This is the duct round a small boat's propeller, and it also holds the motor. Datum: the propeller axis, at the back of the motor's base; z points ahead.

- Propeller: 76 mm across. Its 40 mm hub ends at z = -26, with two low screw heads behind it on a 9 mm radius.
- Motor base: four arms at 90°, one straight up. Their ends are 11 mm long and 10 mm wide, reach radius 44 and have pilots for 2.9 mm radial screws at z = -1.5. The motor goes in from ahead.
- Bracket above: flat, 56 mm over the axis, with four M3 screws on a 19 mm square centred at z = -17.
- A 6 mm cable passes outside to the nose, 45° to port of the top.

Thrust is up to 41 N either way, torque up to 0.5 N·m. Fresh water, always flooded. Ten a year.

Duct, mounting pad and tail fairing are best made as one piece, and at ten a year powder-printed PA12 does that without tools or supports.

The bore is 78 mm, 1 mm clear of the blade tips. It flares to 90 mm at the front lip to lead water in, and the outside is 98 mm across. Four recesses, open to the front, let the motor's arms slide in. They are 10.5 mm wide for 10 mm arms, so the side walls take the torque and the back walls the thrust astern. Thrust ahead goes through the four radial screws, about 10 N each.

Behind the hub a hollow tail cone starts 1.5 mm from the propeller, carried on four vanes 3 mm thick. Its hollow clears the screw heads.

The pad on top is 30 × 36 mm and takes four M3 inserts. Thrust gives 41 N × 56 mm = 2.3 N·m there, about 60 N on each of the two pulled inserts. An eye leads the cable along the outside, so that only its last stretch, from the front lip to the nose, crosses the intake.

The model, in FreeCAD:

```python
"""Nozzle."""

import FreeCAD as App
import Part
from FreeCAD import Vector
import math

THICK_LEAD = 6
CLEAR = {2.5: 2.9, 3: 3.4, 4: 4.5, 5: 5.5}
NOZZLE_D = 98
NOZZLE_BORE = 78
NOZZLE_FRONT = 6
NOZZLE_BACK = -39
POD_D = 40
TAIL_TIP = -62
ROTOR_BACK = -23
PROP_WALL = 3
ARM_R = 44
ARM_SCREW_Z = -1.5
ARM_SEAT_R = 46.5
PAD_TOP, PAD_Z, PAD_PITCH = 56, -17, 19
NOZZLE_EYE_R = 53
NOZZLE_EYE_Z = -8
ORIGIN, X_AXIS, Z_AXIS = Vector(0, 0, 0), Vector(1, 0, 0), Vector(0, 0, 1)


def polar(r, angle):
    return r * math.cos(math.radians(angle)), r * math.sin(math.radians(angle))


def outline(corners):
    """A face in the XZ plane through corners (r, z), or (r, z, radius) where one is rounded."""
    points = [Vector(c[0], 0, c[1]) for c in corners]
    bends = []
    for i, corner in enumerate(corners):
        p = points[i]
        if len(corner) == 2:
            bends.append([p])
            continue
        radius = corner[2]
        a = (points[i - 1] - p).normalize()
        b = (points[(i + 1) % len(points)] - p).normalize()
        half = a.getAngle(b) / 2
        reach = radius / math.tan(half)
        middle = p + (a + b).normalize() * (radius / math.sin(half) - radius)
        bends.append([p + a * reach, middle, p + b * reach])
    edges = []
    for i, bend in enumerate(bends):
        edges.append(Part.LineSegment(bends[i - 1][-1], bend[0]).toShape())
        if len(bend) == 3:
            edges.append(Part.Arc(*bend).toShape())
    return Part.Face(Part.Wire(edges))


def block(width, height, x0, x1, z=0, corner=0):
    """A block from x0 to x1, centred on y = 0 and z, with its edges along x rounded."""
    box = Part.makeBox(x1 - x0, width, height, Vector(x0, -width / 2, z - height / 2))
    if corner:
        middle = (x0 + x1) / 2
        box = box.makeFillet(corner, [e for e in box.Edges if abs(e.CenterOfMass.x - middle) < 1e-4])
    return box


def hole(d, x0, x1, y=0, z=0):
    """A cylinder along x, to cut away."""
    return Part.makeCylinder(d / 2, x1 - x0, Vector(x0, y, z), X_AXIS)


def turned(profile):
    """Revolves corners (r, z) about z."""
    return outline(profile).revolve(ORIGIN, Z_AXIS, 360)


PAD_HOLES = [(y, PAD_Z + z) for y in (-PAD_PITCH / 2, PAD_PITCH / 2) for z in (-PAD_PITCH / 2, PAD_PITCH / 2)]
ARM_ANGLES = (0, 90, 180, 270)
CABLE_ANGLE = -45


def pod_cone(foot, shoulder, tip):
    """A round-nosed cone on a short cylinder of the pod's diameter."""
    way = 1 if tip > foot else -1
    base = Part.makePolygon([
        Vector(1.5, 0, tip),
        Vector(0, 0, tip),
        Vector(0, 0, foot),
        Vector(POD_D / 2, 0, foot),
        Vector(POD_D / 2, 0, shoulder),
    ])
    nose = Part.BezierCurve()
    nose.setPoles([
        Vector(POD_D / 2, 0, shoulder),
        Vector(POD_D / 2, 0, (shoulder + tip) / 2),
        Vector(POD_D / 6, 0, tip - way),
        Vector(1.5, 0, tip),
    ])
    half = Part.Face(Part.Wire(base.Edges + [nose.toShape()]))
    return half.revolve(ORIGIN, Z_AXIS, 360)


inner, outer, tail = NOZZLE_BORE / 2, NOZZLE_D / 2, ROTOR_BACK - PROP_WALL - 1.5
nozzle = turned([(inner, -4, 20), (ARM_R + 1, NOZZLE_FRONT, 2), (outer, NOZZLE_FRONT, 2.5), (outer, -10, 40), (inner + 4.5, NOZZLE_BACK, 1), (inner + 1.5, NOZZLE_BACK, 1), (inner, -27, 40)])
added = [
    block(PAD_PITCH + 11, 36, inner + 2, PAD_TOP, PAD_Z + 3, 6),
    pod_cone(tail, tail - 8, TAIL_TIP),
]
removed = []

vane = block(3, 9, POD_D / 2 - 3, inner + 2.5, NOZZLE_BACK + 6, 1.4)
arm_cuts = [
    block(10.5, 16, inner - 2, ARM_R + 0.1, 1),  # recess for an arm
    hole(CLEAR[3], ARM_R, PAD_TOP, z=ARM_SCREW_Z),
    hole(6.2, ARM_SEAT_R, PAD_TOP, z=ARM_SCREW_Z),
]
for angle in ARM_ANGLES:
    added.append(vane.rotated(ORIGIN, Z_AXIS, angle))
    removed += [c.rotated(ORIGIN, Z_AXIS, angle) for c in arm_cuts]

removed.append(turned([(0, tail), (16, tail), (16, tail - 9), (0, TAIL_TIP + 7)]))
removed += [hole(4, PAD_TOP - 6.5, PAD_TOP, y, z) for y, z in PAD_HOLES]

eye = Vector(*polar(NOZZLE_EYE_R, CABLE_ANGLE), NOZZLE_EYE_Z - 5)
added.append(Part.makeCylinder((THICK_LEAD + 6) / 2, 10, eye))
removed.append(Part.makeCylinder((THICK_LEAD + 0.6) / 2, 10, eye))

nozzle = nozzle.multiFuse(added).removeSplitter()
result = nozzle.cut(removed).removeSplitter()
Part.show(result)
```
